Front half of the hard head under a pet robot's fur. Datum: centre of the parting plane at cheek height; x across, z up, f forward; mm.

- Rear shell: rim 99.4 wide, 53.7 up, 24.7 down, rebated 1.3 deep and 0.6 in from its outer face.
- Head frame: 2 thick, front at f 1, clamped by 2 mm screws from the front at (±33, −11), (±33, 32).
- Two eye rings, 21.4 across, at (±16.5, 26). They push in from the front and snap behind an edge at f 21.5.
- The lids' hubs, 3.9 across where they pass the sockets, turn between the eyes on an axis at z 26, f 27, within x ±8.7.
- Microphone 6 × 2.7, front at (0, −5), f 38.
- Six foil touch pads, 16 across, at (±14, −3), (±35, 2), (±36, 19).
- A hand pushes down on the crown with 50 N, 6 ahead of the parting.
- The padded mask leaves 44.2 of depth.
- 20,000 a year.

Nearly everything on this part points forward or back, so I let all of it draw along f: a 1.6 mm ABS shell, injection moulded, with no slides.

Two sockets hold the eye rings. Their bores are 21.5 mm at the rear edge and open slightly toward the front, so the rings start easily and fit closely where they snap. The socket walls are about 1.25 mm thick. Between the eyes they are cut away over a height of 4.8 mm, which leaves room for the lids' hubs.

The screws go in at the bottom of wells, through 2 mm floors that rest on the head frame. The crown load passes into that frame close by, 50 N / 4 = 12.5 N at each screw. A lip 1.2 mm high and 0.95 mm thick enters the rear shell's rebate and keeps the two rims in line.

Each touch pad has a flat land, because foil creases on a double curve. The microphone sits in a round pocket behind a 2 mm sound hole.

The model, in CadQuery:

```python
"""Face shell. The brief's datum lies at (0, -39, 32) here; x runs across, z up, and f points to -y."""

import math
import cadquery as cq

EYE_X, EYE_Y, EYE_Z = 16.5, -66, 58
HEAD_HALF, CHIN_Z, CHEEK_Z, CROWN_Z = 56, 1, 32, 92
HEAD_FULL = (2.7, 2.6)  # how full the section is above and below its widest line; 2 is an ellipse
HEAD_Y, FACE_DEPTH, FACE_SLOPE, FACE_FULL = -39, 48, 0.33, 3
SHELL_IN = 6.3
EYE_DENT = 3
BRIDGE = 1.6
NOSE_Z = 44
WALL = 2
SHELL_T = 1.6
RIB = 1.6
LIP_H = 1.2
LIP_T = 0.95
ROOM_IN = SHELL_IN + SHELL_T
DRAFT = 0.7
LEAN = 0.026
CLEAR_D = 2.3
WELL_D = 4.6
LEAD_IN = 0.3
HEAD_SCREWS = [(s * x, z) for s in (-1, 1) for x, z in ((33, 21), (33, 64))]
FRAME_FRONT = HEAD_Y - WALL / 2
MIC_Y, MIC_Z, MIC_D, MIC_H = -77, 27, 6, 2.7
ELECTRODE_D = 16
LAND_H = 1.7
FACE_TOUCH = [(s * x, z) for s in (-1, 1) for x, z in ((14, 29), (35, 34), (36, 51))]
LID_HUB_X = 8.7
RING_R = 9.8
RING_T = 0.9
RING_SLOT = 4.8
SOCKET_Y = -60.5
FORE = cq.Vector(0, -1, 0)


def across(y):
    """The workplane at y: x across, z up; it looks forward."""
    return cq.Workplane("XZ", origin=(0, y, 0))


def posts(y, points, d, length, draft=DRAFT):
    """Round posts or core pins that run forward from y, d across at their start; with draft they grow along the way, with less than none they narrow."""
    if draft:
        post = cq.Solid.makeCone(d / 2, d / 2 + length * math.tan(math.radians(draft)), length)
    else:
        post = cq.Solid.makeCylinder(d / 2, length)
    return across(y).pushPoints(points).eachpoint(lambda loc: post.moved(loc), True).combine()


def oval(angle, full):
    c, s = math.cos(angle), math.sin(angle)
    r = (abs(c) ** full + abs(s) ** full) ** (-1 / full)
    return r * c, r * s


def drop(r, full):
    """The other side of a unit oval."""
    return max(1 - abs(r) ** full, 0) ** (1 / full)


def steps(a, b, count):
    return [a + (b - a) * k / count for k in range(count + 1)]


def girth(half, below, above, full, count):
    """A section about its widest line."""
    angles = [2 * math.pi * k / count - math.pi / 2 for k in range(count)]
    return [(half * c, s * (above if s > 0 else below)) for c, s in (oval(a, full[math.sin(a) < 0]) for a in angles)]


def head_girth(less, count):
    return girth(HEAD_HALF - less, CHEEK_Z - CHIN_Z - less, CROWN_Z - CHEEK_Z - less, HEAD_FULL, count)


def face_rings(less, count, rows, lean=0.0):
    """From the nose back to the head's widest section."""
    rings = []
    for t in steps(0, 1, rows):
        angle = 0.08 + (math.pi / 2 - 0.08) * t * (1 - 0.75 * (1 - t) ** 6)
        r, ring = oval(angle, FACE_FULL)[1], []
        for x, z in head_girth(less, count):
            x, z = r * x, r * z + (1 - r) * (NOSE_Z - CHEEK_Z)
            full, high = (HEAD_FULL[0], CROWN_Z - CHEEK_Z) if z > 0 else (HEAD_FULL[1], CHEEK_Z - CHIN_Z)
            out = (abs(x / (HEAD_HALF - less)) ** full + abs(z / (high - less)) ** full) ** (1 / full)
            d = drop(out, FACE_FULL) if angle < 1.57 else 0
            dent = sum(
                deep * math.exp(-(((x - at) / 10) ** 2) - ((z + CHEEK_Z - EYE_Z + 2) / 13) ** 2)
                for at, deep in ((-EYE_X, EYE_DENT), (0, -BRIDGE), (EYE_X, EYE_DENT))
            )
            ring.append(cq.Vector(x * (1 - lean * d), HEAD_Y - d * (FACE_DEPTH - less - FACE_SLOPE * z - dent), CHEEK_Z + z * (1 - lean * d)))
        rings.append(ring)
    return rings


def hoop(ring):
    """A smooth closed wire, drawn in arcs of twelve points."""
    n = len(ring)

    def way(k):
        return (ring[(k + 1) % n] - ring[k - 1]) * 0.5

    return cq.Wire.assembleEdges(
        [
            cq.Edge.makeSpline(
                [ring[i % n] for i in range(k, k + 13)],
                tangents=[way(k), way((k + 12) % n) * 0.98],
                parameters=list(range(13)),
                scale=False,
            )
            for k in range(6, n, 12)
        ]
    )


def flat(ring):
    """The ring laid square to y, at its mean."""
    y = sum(p.y for p in ring) / len(ring)
    return [cq.Vector(p.x, y, p.z) for p in ring]


def skin(rings):
    """The solid through rings that follow each other along y; its ends are flat, where the rings lie."""
    return cq.Solid.makeLoft([hoop(ring) for ring in (flat(rings[0]), *rings[1:-1], flat(rings[-1]))])


def head_ring(less, y):
    return [cq.Vector(x, y, CHEEK_Z + z) for x, z in head_girth(less, 48)]


def face_dome(less, past=0):
    """The face shell's body, that far under the skin; a room runs past the parting."""
    rings = face_rings(less, 48, 16, LEAN)
    if past:
        rings.append(head_ring(less - LEAN * past, HEAD_Y + past))
    return skin(rings)


def land(room, start, way):
    """The flat land for an electrode where a line meets the inside of a shell."""
    start = cq.Vector(*start)
    line = cq.Edge.makeLine(start, start + way * 60).intersect(room)
    tip = max(line.Vertices(), key=lambda v: v.Center().dot(way))
    point = tip.Center()
    out = min(room.Faces(), key=lambda f: f.distance(tip)).normalAt(point).normalized()
    if out.dot(way) < 0:
        out = out * -1
    return cq.Solid.makeCone(ELECTRODE_D / 2 + 0.5, ELECTRODE_D, 2 * LAND_H, point - out * LAND_H, out)


RING_D = 2 * (RING_R + RING_T)
EYES = [(s * EYE_X, EYE_Z) for s in (-1, 1)]
MIC = [(0, MIC_Z)]

dome = face_dome(ROOM_IN, WALL)
lands = cq.Workplane().newObject([land(dome, (x, HEAD_Y, z), FORE) for x, z in FACE_TOUCH])
hub_slot = (
    across(SOCKET_Y)
    .center(0, EYE_Z)
    .rect(2 * LID_HUB_X, RING_SLOT)
    .extrude(SOCKET_Y - EYE_Y + RING_SLOT / 2, taper=DRAFT)
)
sockets = posts(SOCKET_Y, EYES, RING_D + 2.6, 25).cut(hub_slot)
mic_seat = posts(MIC_Y + MIC_H, MIC, MIC_D + 2.6, 10).cut(posts(MIC_Y + MIC_H, MIC, MIC_D + 0.1, MIC_H, 0))

room = (
    cq.Workplane(obj=dome)
    .cut(lands)
    .cut(posts(FRAME_FRONT, HEAD_SCREWS, WELL_D + 2 * RIB, 45))
    .cut(sockets)
    .cut(mic_seat)
)

lip = cq.Solid.extrudeLinear(hoop(head_ring(ROOM_IN - LIP_T, HEAD_Y)), [], cq.Vector(0, LIP_H, 0))

shell = (
    cq.Workplane(obj=face_dome(SHELL_IN))
    .union(cq.Workplane(obj=lip))
    .cut(room)
    .cut(posts(SOCKET_Y, EYES, RING_D + 0.1, 25, 0.6))
    .cut(posts(FRAME_FRONT - WALL, HEAD_SCREWS, WELL_D, 45))
    # cored screw holes with their lead-in
    .cut(posts(FRAME_FRONT, HEAD_SCREWS, CLEAR_D, WALL, 0))
    .cut(posts(FRAME_FRONT, HEAD_SCREWS, CLEAR_D + 2 * LEAD_IN, LEAD_IN + 0.1, -45))
    .cut(posts(MIC_Y, MIC, 2, 12, 0))
)

result = shell
```
